- Seals a motor's power connector to the flat machined top of its connector box, against hosing and coolant mist. Datum: the connector's centre.
- Connector flange: 57 mm square, with four 4.4 mm holes 44.45 mm apart both ways, for M4 screws.
- The connector's body, 45.5 mm across, hangs through a round 47 mm mouth in the box.
- The joint closes to 0.8 mm.
- Up to 100 °C, with traces of oil.
- It must not show beyond the flange.
- Wanted: 4,000 a year.

Oil and coolant call for nitrile, and a flat shape with five holes is cut on a steel-rule die.

The sheet is 1 mm thick, so closing to 0.8 squeezes it by a fifth. That is enough to fill small marks in the faces, but solid rubber keeps its volume, so what is squeezed goes out sideways.

The outline is 53 square, 2 mm inside the flange's edge all round, with corners of 4.3 radius centred on the screw holes, so each hole has 2.1 mm of rubber outside it. The middle hole is 46.1, which is 0.3 clear of the body all round: the gasket drops over it without stretching, and the body still centres it. About 3 mm of rubber lies on the box between its mouth and the middle of each side, the narrowest part of the seal.

A gasket cut flush with the flange shows beyond it. It has 5 mm on the box at the narrowest, which spread to 5 × 1 / 0.8 = 6.25, half of the growth outward, so about 0.6 mm comes out at the middle of each side, and more toward the corners, where the rubber is wider. The smaller outline gives the rubber 2 mm to spread into under the flange's edge. At the middle of each side it takes 3 × 0.25 / 2 = 0.4. Beside the screw holes, where up to 11.5 mm lies between the mouth and the gasket's edge, it takes 11.5 × 0.25 / 2 = 1.4. The play round the body can shift the gasket by 0.3 more, which makes 1.7, so it stays under the flange.

CAD program (FreeCAD, mm):

```python
"""Power gasket."""

import FreeCAD as App
import Part
from FreeCAD import Vector

GASKET_T = 1
GASKET_PLAY = 0.6
GASKET_INSET = 2  # room under the flange's edge, for the squeezed rubber to spread into
POWER = dict(flange=57, pitch=44.45, hole=4.4, body=45.5)


def corners(x, y):
    return [(x, y), (-x, y), (-x, -y), (x, -y)]


def receptacle_outline(shell, inset=0):
    """The flange's outline, or one so far inside it; its corners are centred on the screw holes."""
    side = shell["flange"] / 2 - inset
    pitch = shell["pitch"] / 2
    arcs = [
        Part.makeCircle(side - pitch, Vector(x, y, 0), Vector(0, 0, 1), 90 * k, 90 * (k + 1))
        for k, (x, y) in enumerate(corners(pitch, pitch))
    ]
    edges = []
    for arc, following in zip(arcs, arcs[1:] + arcs[:1]):
        edges += [arc, Part.makeLine(arc.Vertexes[-1].Point, following.Vertexes[0].Point)]
    return Part.Face(Part.Wire(edges))


shell = POWER

gasket = receptacle_outline(shell, GASKET_INSET).extrude(Vector(0, 0, GASKET_T))
gasket = gasket.cut(Part.makeCylinder((shell["body"] + GASKET_PLAY) / 2, GASKET_T))
for x, y in corners(shell["pitch"] / 2, shell["pitch"] / 2):
    gasket = gasket.cut(Part.makeCylinder(shell["hole"] / 2, GASKET_T, Vector(x, y, 0)))

result = gasket
Part.show(result)
```
